- What it does: shields the camera window at the nose of an underwater vehicle from knocks, and from the light of lamps set behind and beside it.
- Datum: camera axis; z = 0 on the front cover's flat shoulder, forward positive; x to port, y up, angles from x toward y.
- Shoulder: from radius 48 to 64, with a 2.5 mm fillet at its root and four blind M3 threads at radius 53.5, at 22.5° and every 90° on.
- Inside it stand a neck of radius 48 up to z 24, and a bezel of radius 41 whose screw heads reach z 31.
- View: 56° wide, from a lens 34 mm across at z 14; keep it clear.
- Behind z = 0 a fairing takes the room from 18 mm above the axis upward. Below that the cover's edge is bare. The cover is clear acrylic: it lets light in there, and it holds out the sea.
- Knock: 20 kg at 1.3 m/s, 17 J.
- Sea water; 50 a year.

Fifty a year won't pay for a mould with ribs inside a cone, so the hood is sintered in PA12, which is tough enough to take knocks. It is dyed black, since plain PA12 is white and lets the lamps' light through.

It is a cone with a wall 3 mm along the radius, so 2.7 mm thick, from radius 75.5 at the shoulder to 60 at the lip. The lip stands at z 34, about 3 mm ahead of the bezel's screws, so a flat wall meets the hood first. The view's edge is only near radius 28 there, well inside the lip.

A 3 mm floor ring bears on the shoulder, chamfered to pass the root fillet. Eight ribs 1.6 mm thick tie floor and cone together, and the four screws lie midway between ribs. A skirt runs 9 mm back over the bare edge. It stops 13 mm above the axis, 5 mm short of the fairing. Whether it survives 17 J is to be tested, and on a cover, since the floor passes the knock on to the acrylic.

The hood is wider at the floor than at the lip, so a closed floor would keep about 10 ml of air at its top under water, and 0.8 ml more under each of the two upper slanting ribs, and as much sea water in its lower half afterwards. So each of the eight bays between ribs has a 4 mm hole through the floor at radius 67, 4 mm from a rib's middle: in the bay's highest corner above the axis, and in its lowest below. Surface tension can hold some air or water back at holes this small, until the vehicle moves or is tipped.

The holes lie outside the shoulder's edge. Behind the upper four the fairing is open to radius 69 and stands at least 2 mm back, so the air gets away. The neck is clear acrylic like the rest of the cover, so light that comes through a hole can enter it. That light heads forward, so it reaches the lens only by reflection or scatter in the cover and window; whether it shows as glare is to be tested in dark water with the lamps on. Together they take 32 mm of the floor's 421 mm round at that radius, and cut no rib.

CAD program (build123d, mm):

```python
"""Hood."""

import math
from build123d import *

SNOUT_R = 48
SHOULDER_FILLET = 2.5
HOOD_R, HOOD_LIP_R, HOOD_L, HOOD_WALL, HOOD_RIBS, HOOD_SCREW_R = 75.5, 60, 34, 3, 8, 53.5
HOOD_SKIRT, HOOD_SKIRT_TOP, HOOD_SKIRT_CORNER = 9, 13, 6
HOOD_VENT_R, HOOD_VENT_D = 67, 4  # between the shoulder's edge and the cone
sin = lambda a: math.sin(math.radians(a))
cos = lambda a: math.cos(math.radians(a))
tan = lambda a: math.tan(math.radians(a))
CLEAR = {2: 2.4, 2.5: 2.8, 3: 3.4, 4: 4.5, 5: 5.5, 6: 6.6}


def polar(r, angle, centre=(0, 0)):
    return centre[0] + r * cos(angle), centre[1] + r * sin(angle)


def ring(r, angles, centre=(0, 0)):
    return [polar(r, a, centre) for a in angles]


def outline(points):
    """A face through corners (x, y); a third number rounds a corner, or chamfers it if negative."""
    with BuildSketch(mode=Mode.PRIVATE) as s:
        plain = [p[:2] for p in points]
        area = sum(a[0] * b[1] - a[1] * b[0] for a, b in zip(plain, plain[1:] + plain[:1]))
        Polygon(*(plain if area > 0 else plain[::-1]), align=None)
        for x, y, size in (p for p in points if len(p) == 3):
            (fillet if size > 0 else chamfer)(s.vertices().sort_by_distance((x, y, 0))[0], abs(size))
    return s.sketch


def turned(section):
    """A half section, as r and z, revolved about z."""
    return revolve(Plane.XZ * section, Axis.Z, mode=Mode.PRIVATE)


def drilled(points, z, d, depth, way=(0, 0, -1), core=None):
    """Holes from height z (or from points x, y, z). A blind thread has its core hole drilled on, with the drill's point."""
    r, c = d / 2, (core or d) / 2
    run_on = [(c, depth), (c, depth + 1.5 * (d - core) + 0.5), (0, depth + 1.5 * (d - core) + 0.5 + c / tan(59))] if core else [(0, depth)]
    hole = turned(outline([(0, 0), (r, 0), (r, depth), *run_on]))
    return [Plane((*p, z)[:3], z_dir=way).location * hole for p in points]


HOOD_SCREWS = ring(HOOD_SCREW_R, [22.5 + 90 * k for k in range(4)])
# one in each bay between ribs, 3.4 degrees from a rib: the upper four let air out, the lower four water
HOOD_VENTS = ring(HOOD_VENT_R, [s * a for s in (1, -1) for a in (41.6, 86.6, 93.4, 138.4)])

taper = (HOOD_R - HOOD_LIP_R) / HOOD_L
root, inner = HOOD_R + taper * HOOD_SKIRT, SNOUT_R + 0.4
with BuildPart() as p:
    add(turned(outline([(root, -HOOD_SKIRT), (HOOD_LIP_R, HOOD_L, 1), (HOOD_LIP_R - HOOD_WALL, HOOD_L, 0.8), (HOOD_R - HOOD_WALL - taper * HOOD_WALL, HOOD_WALL, 1.2),
                        (inner, HOOD_WALL), (inner, 0, 0.3 - SHOULDER_FILLET), (HOOD_R - HOOD_WALL, 0), (root - HOOD_WALL, -HOOD_SKIRT)])))
    # the skirt ends a little above the axis, short of the fairing
    with BuildSketch(Plane.YZ):
        add(outline([(root, 0), (HOOD_SKIRT_TOP, 0), (HOOD_SKIRT_TOP, -HOOD_SKIRT, HOOD_SKIRT_CORNER), (0, -HOOD_SKIRT), (0, -HOOD_SKIRT - 1), (root, -HOOD_SKIRT - 1)]))
    extrude(amount=root + 1, both=True, mode=Mode.SUBTRACT)
    with BuildSketch(Plane.XZ, mode=Mode.PRIVATE) as rib:
        add(outline([(inner + 0.6, HOOD_WALL - 0.5), (HOOD_R - 2.5, HOOD_WALL - 0.5), (HOOD_LIP_R - 0.8, HOOD_L - 2), (HOOD_LIP_R - HOOD_WALL - 1, HOOD_L - 2), (inner + 0.6, HOOD_L - 10)]))
    with PolarLocations(0, HOOD_RIBS):
        add(extrude(rib.sketch, 0.8, both=True, mode=Mode.PRIVATE))
    add(drilled(HOOD_SCREWS, HOOD_WALL, CLEAR[3], HOOD_WALL) + drilled(HOOD_VENTS, HOOD_WALL, HOOD_VENT_D, HOOD_WALL), mode=Mode.SUBTRACT)

result = p.part
```
